Background: a laboratory machine's screen is mounted on an upright steel column, and this part joins the two.

- Datum: the column's front face, at the height of the screen's middle. The column is 60 mm wide and ends 68 mm above the datum.
- Screen: VESA 100 (four M4 on a 100 mm square), 4.5 kg, 45 mm deep, lower edge 161 mm below the datum. Its screws come from behind.
- A mouse holder begins 191 mm below the datum. Between screen and holder the column's face shall be covered.
- The cable leaves the column 142 mm below the datum, through a grommet with a rim 29 mm across.
- The joint to the column is permanent.
- Office-like air, wiped down daily. 60 a year.

The screen weighs only 44 N and hangs close to the column, so a flat plate will do: 3 mm DC01 steel, laser-cut, welded to the column and powder coated with it. No bends are needed.

The upper part is 120 mm square, enough for the VESA holes with 10 mm to each edge. It stands 30 mm out on either side of the column. The screws sit beside the column, with 16 mm between its wall and their heads, so a key reaches them from behind.

Below, a tongue 66 mm wide runs down to 190 mm under the datum, 1 mm above the mouse holder. It covers the column and stands 3 mm past each side, which gives a ledge for fillet welds from behind.

A 32 mm hole clears the grommet's rim. Three upright slots, 7 x 23 mm, mark the strip that shows under the screen. The corners at the tongue's root have 8 mm radii.

The part in CadQuery (millimetres):

```python
"""Monitor plate."""

import cadquery as cq

CLEARANCE = {2.5: 2.9, 3: 3.4, 4: 4.5, 5: 5.5, 6: 6.6, 8: 9}
CONSOLE_HOLE = 24
MONITOR_Z = 1232
VESA = (-50, 50)
VESA_T = 3
VESA_PLATE = 120
TONGUE_W, TONGUE_SLOTS, TONGUE_SLOT = 66, (-18, 0, 18), (7, 23)
MONITOR_LEAD_Z = 1090
HOLDER = (217, 45, 117)
HOLDER_Z = 924


def make_monitor_plate():
    """Its slotted tongue shows between monitor and mouse holder."""
    low = HOLDER_Z + HOLDER[2] + 1 - MONITOR_Z
    tongue_h = -VESA_PLATE / 2 - low
    back = cq.Workplane("XZ")
    tongue = back.center(0, low + tongue_h / 2).rect(TONGUE_W, tongue_h).extrude(VESA_T)
    plate = (
        back.rect(VESA_PLATE, VESA_PLATE)
        .extrude(VESA_T)
        .union(tongue)
        .edges("|Y and (not <Z)")
        .fillet(8)
        .edges("|Y and <Z")
        .fillet(3)
    )
    return (
        plate.copyWorkplane(back)
        .pushPoints([(0, MONITOR_LEAD_Z - MONITOR_Z)])
        .circle((CONSOLE_HOLE + 8) / 2)
        .cutBlind(VESA_T)
        .copyWorkplane(back)
        .pushPoints([(x, low + 5 + TONGUE_SLOT[1] / 2) for x in TONGUE_SLOTS])
        .slot2D(TONGUE_SLOT[1], TONGUE_SLOT[0], 90)
        .cutBlind(VESA_T)
        .copyWorkplane(back)
        .pushPoints([(x, z) for x in VESA for z in VESA])
        .circle(CLEARANCE[4] / 2)
        .cutBlind(VESA_T)
    )


result = make_monitor_plate()
```
